Four M12 proximity sensors watch the edge of a lifting carriage: two side by side at the bottom of its stroke, two at the top. I need the part that holds them, 100 a year, standing on the robot's steel base plate.

From the base plate's top face, the sensor axes are level at 183 and 254 mm, 26 mm apart sideways. Each must be adjustable by 5 mm in height: two set where the lift stops, and two report that it is down or up. Their faces stand 2 mm from the carriage's edge, and their bodies are threaded for 44 mm behind the face, with two nuts each, 17 mm across flats.

Room is tight: a motor ends 30 mm to the side of the robot's centre line and a moving steel web begins at 105 mm, with the sensors centred at 67 mm. The lowered deck comes down to 290 mm. Assume an accidental 50 N knock at the upper sensors; they must not touch the carriage.

A tall, narrow part with a 2 mm gap in front of it has to be stiff. A flat 3 mm strip would bend almost 9 mm under the 50 N knock. Folding a 20 mm lip along each side brings that down to about 0.14 mm.

The result is a channel of 3 mm S235, laser-cut, folded twice and welded upright on the base plate. It is 66 mm wide, which leaves 4 to 5 mm to the motor on one side and to the moving web on the other, and 274 mm tall, 16 mm below the lowered deck. The lips point away from the carriage.

Four upright slots, 24 by 12.3 mm, let each sensor move 5.8 mm up or down before its nuts are tightened. The 26 mm spacing leaves room between the nuts.

The model, in CadQuery:

```python
"""Sensor bracket.

z is the height above the floor, and the base plate's top face lies at z = 40. x = 0 is the bracket's own middle, y = 0 its face toward the carriage."""

import cadquery as cq

SIDES = (-1, 1)
BASE_Z = 40
STROKE = 60
OVERRUN = 2
BED = (224, 248, 19)
BED_Z = 110
BED_TOP = BED_Z + BED[2]
GUIDE_BUSH = (40, 112, 62, 8)
GUIDE_PILOT = 20
LIFT_PLATE = (228, 270, 12)
SPOT_FACE = 1
LIFT_Z = BED_TOP + OVERRUN + GUIDE_BUSH[1] - GUIDE_PILOT
LIFT_TOP = LIFT_Z - SPOT_FACE + LIFT_PLATE[2]
SENSOR_Z = (LIFT_Z, LIFT_TOP + STROKE)
SENSOR_CHANNEL = (66, 20)
SENSOR_PITCH, SENSOR_SLOT = 26, (24, 12.3)  # at each end of the stroke, a switch for the drive and one for the safety controller
BRACKET_T = 3

width, lip = SENSOR_CHANNEL
height = SENSOR_Z[1] + 20 - BASE_Z

# bends of inner radius BRACKET_T
inside = (
    cq.Workplane("XY", origin=(0, BRACKET_T, BASE_Z))
    .box(width - 2 * BRACKET_T, lip - BRACKET_T, height, centered=(True, False, False))
    .edges("|Z and <Y")
    .fillet(BRACKET_T)
)
slots = (
    cq.Workplane("XZ")
    .pushPoints([(side * SENSOR_PITCH / 2, z) for side in SIDES for z in SENSOR_Z])
    .slot2D(*SENSOR_SLOT, angle=90)  # each switch is set for height
    .extrude(BRACKET_T, both=True)
)
bracket = (
    cq.Workplane("XY", origin=(0, 0, BASE_Z))
    .box(width, lip, height, centered=(True, False, False))
    .edges("|Z and <Y")
    .fillet(2 * BRACKET_T)
    .cut(inside)
    .cut(slots)
)

result = bracket
```
